Squeezing two of these opens the sprung band that holds a microphone in its shock mount. The origin is the band's axis at mid-height, with x to the side and y to the rear.

- Hinges: at x 3.3, y 19.2 the band's rear edge has two holes, 4 mm across, at heights of 10.2 to 23 mm above and below the middle. Opening takes 49 N there.
- The band's side, radius 17.5 mm, can serve as fulcrum.
- A strip on the band has corners at (10.6, 15.6) and (15.6, 10.6). Its rivet heads start at a height of 11.2 mm.
- A fixed ring, radius 49 to 55 mm and 6.5 mm high, surrounds the band. The part must reach outside it and keep 6.5 mm clear above and below, as the band floats.
- A hook on the ring at y = 0 is 9.5 mm wide and reaches 16.5 mm up and down.
- Hand force 30 N at most. Matt black, indoors.
- Two per mount, 100,000 a year.

The force has to come down from 49 N to under 30 N, so this is a lever. The finger end lies 48 mm from the fulcrum and the hinge 23 mm, which makes 23 N.

It is one length of 2.3 mm spring steel wire, bent from the coil and painted. Two legs share 23 N × 48 mm, so each sees about 460 MPa, too much for soft wire.

The tips point apart, up and down into the two holes, and lean across them. From there the legs run at heights of ±9 mm, under the rivet heads and 0.3 mm clear of the strip's corner, and lie on the band 10° behind its side. Then they sweep forward, first 45° and then 24° from straight out, and cross the ring 18° ahead of the hook. They spread to ±13 mm at the finger end, which leaves 7.5 mm to the ring. All bends share one radius, 2.5 mm on the wire's centre, so one tool does them.

The tips span 3.8 mm of the 4 mm holes, so they would rattle if nothing pressed on them. Each leg is therefore bent at the finger end to stand 4° wider when free, which puts its tip nearly 5 mm further out. Sprung into place, as the program draws it, it pushes on the end of its hole with about 7 N, which also keeps the handle from flopping.

CAD program (OpenSCAD, mm):

```openscad
// Handle.

$fn = 96;

BAND_R = 17.5;
BAND_WRAP = 168;
KNUCKLE_R = 2;
KNUCKLE_FLAT = 0.8;
WIRE = 2.3;
WIRE_R = 2.5;
// degrees behind its side at which the legs lie on the band, and how far they run on
FULCRUM = 10;
FULCRUM_RUN = 1;
// out to the kink, and on to the finger end
HANDLE_LEG = 12.5;
HANDLE_ARM = 36.5;
// degrees toward the front
HANDLE_LEG_SWEEP = 45;
HANDLE_ARM_SWEEP = 24;
// half heights at kink and finger end
HANDLE_WAIST = 10.5;
HANDLE_END = 13;
// the tips point apart and lean across the hinge holes, 0.2 mm short of filling them
HANDLE_ROOT = 9;
HANDLE_TIP = 16.5;
HANDLE_TUCK = 1.7;

function polar(angle, out, across = 0, z = 0) =
    let (c = cos(angle), s = sin(angle))
    [out * c - across * s, out * s + across * c, z];

function unit(v) = v / norm(v);

// v turned about a unit axis through the origin
function turned(v, axis, angle) =
    v * cos(angle) + cross(axis, v) * sin(angle) + axis * (axis * v) * (1 - cos(angle));

// From tip to tip. The tips bear outward in the hinge holes; the legs clear the strip on the band,
// so that the band is bent most where it has no rivet holes.
function handle_corners() =
    let (
        knuckle = polar(BAND_WRAP - 90, BAND_R + KNUCKLE_R, KNUCKLE_FLAT),
        tip = knuckle + [KNUCKLE_R - WIRE / 2, 0, HANDLE_TIP],
        root = knuckle + [-HANDLE_TUCK, 0, HANDLE_ROOT],
        fulcrum = polar(FULCRUM, BAND_R + WIRE / 2, -FULCRUM_RUN, HANDLE_ROOT),
        elbow = [fulcrum.x - (root.y - fulcrum.y) * tan(FULCRUM), root.y, HANDLE_ROOT],
        kink = fulcrum + polar(-HANDLE_LEG_SWEEP, HANDLE_LEG, 0, HANDLE_WAIST - HANDLE_ROOT),
        end = kink + polar(-HANDLE_ARM_SWEEP, HANDLE_ARM, 0, HANDLE_END - HANDLE_WAIST),
        upper = [tip, root, elbow, fulcrum, kink, end]
    )
    concat(upper, [for (i = [len(upper) - 1 : -1 : 0]) [upper[i].x, upper[i].y, -upper[i].z]]);

// Stations [position, direction, side] from the first bend to the last point, with an arc at each corner.
function rounded_path(points, radius, side, i = 1) =
    i == len(points) - 1
    ? [[points[i], unit(points[i] - points[i - 1]), side]]
    : let (
        corner = points[i],
        u = unit(points[i - 1] - corner),
        v = unit(points[i + 1] - corner),
        half = acos(u * v) / 2,
        arc_start = corner + u * (radius / tan(half)),
        centre = corner + unit(u + v) * (radius / sin(half)),
        axis = unit(cross(v, u)),
        bend = 180 - 2 * half,
        steps = ceil($fn * bend / 360)
    )
    concat(
        [for (k = [0 : steps])
            let (a = bend * k / steps)
            [centre + turned(arc_start - centre, axis, a), turned(-u, axis, a), turned(side, axis, a)]],
        rounded_path(points, radius, turned(side, axis, bend), i + 1)
    );

// A round wire along the points.
module wire(points, d, radius) {
    n = $fn;
    start = unit(points[1] - points[0]);
    side = unit(cross(start, [0, 1, 0]));
    stations = concat([[points[0], start, side]], rounded_path(points, radius, side));
    last = len(stations) - 1;

    polyhedron(
        points = [
            for (s = stations, j = [0 : n - 1])
                let (a = 360 * j / n)
                s[0] + d / 2 * (s[2] * cos(a) + cross(s[1], s[2]) * sin(a))
        ],
        faces = concat(
            [[for (j = [0 : n - 1]) j]],
            [for (i = [0 : last - 1], j = [0 : n - 1])
                let (k = (j + 1) % n)
                [i * n + j, (i + 1) * n + j, (i + 1) * n + k, i * n + k]],
            [[for (j = [n - 1 : -1 : 0]) last * n + j]]
        ),
        convexity = 6
    );
}

wire(handle_corners(), WIRE, WIRE_R);
```
